Job: keep the inner rings of two bearings apart inside the front idler wheel of a rubber track. Quantity: 600 a year.

Take the middle of the wheel as datum. The bearings are 6204s, 20 mm bore, with inner rings about 28 mm across at the face. Their inward faces lie 23 mm to either side of the datum. Between them the wheel's cast hub is bored 40 mm.

An M20 axle with a shank just under 20 mm goes through everything and clamps the inner rings. Its leading end tapers to 16 mm. The wheel is put together on the bench, bearings and all, and the axle is pushed in later from one side. Nobody can reach the middle by then. The bearings are sealed, but expect some damp.

The length is settled at 46 mm. The tube is 28 mm across and its ends are chamfered to 27, so they press on the inner rings only. The bore is 20.5 mm, but the rings' own bore edges are rounded by about 1 mm, so they press only from 22 mm outward. That leaves 192 mm² at each end, good for 45 kN before S235 yields. The usual 400 N m for an M20 of class 8.8 would pull about 100 kN and crush the ends. I therefore limit the axle's nut to 120 N m, which gives about 30 kN. The limit stands at the head of the model below, and I ask the axle's designer to put it on the assembly drawing, where the fitter sees it.

The real problem is the blind assembly. A plain 28 mm tube could drop 6 mm in the 40 mm hub and block the axle. I leave a land 38 mm across and 8 mm wide in the middle, with sloping flanks. It holds the loose sleeve within 1 mm of the axis, and the axle's 16 mm tip then finds the bore. Both halves are alike, so it can't go in the wrong way round.

It is turned from bar in one piece and zinc plated against damp.

The model, in CadQuery:

```python
"""Idler sleeve, about z. It stands on z = 0, so the middle of the wheel is at z = 23.

Tighten the axle's M20 nut to 120 N m at most: that pulls about 30 kN, and the sleeve's ends yield at 45 kN.
"""

import cadquery as cq

IDLER_W = 86
BEARING_W = 14
BEARING_SUNK = 6
SLEEVE_D = 28
SLEEVE_BORE = 20.5
SLEEVE_LAND_D, SLEEVE_LAND_L = 38, 8  # keeps a loose sleeve within 1 of the axis until the axle comes


def turned(section):
    """A round piece about z from its half section (radius, z)."""
    return cq.Workplane("XZ").polyline(section).close().revolve(360, (0, 0, 0), (0, 1, 0))


def between_bearings(width):
    return width - 2 * (BEARING_SUNK + BEARING_W)


def sleeve_section(length):
    """The outside of a wheel's sleeve from its middle to its top end."""
    r, land, middle = SLEEVE_D / 2, SLEEVE_LAND_D / 2, length / 2
    return [(land, middle + SLEEVE_LAND_L / 2), (r, middle + SLEEVE_LAND_L / 2 + land - r), (r, length - 0.5), (r - 0.5, length)]


length = between_bearings(IDLER_W)

half = sleeve_section(length) + [(SLEEVE_BORE / 2, length)]

result = turned([(r, length - z) for r, z in half[::-1]] + half)
```
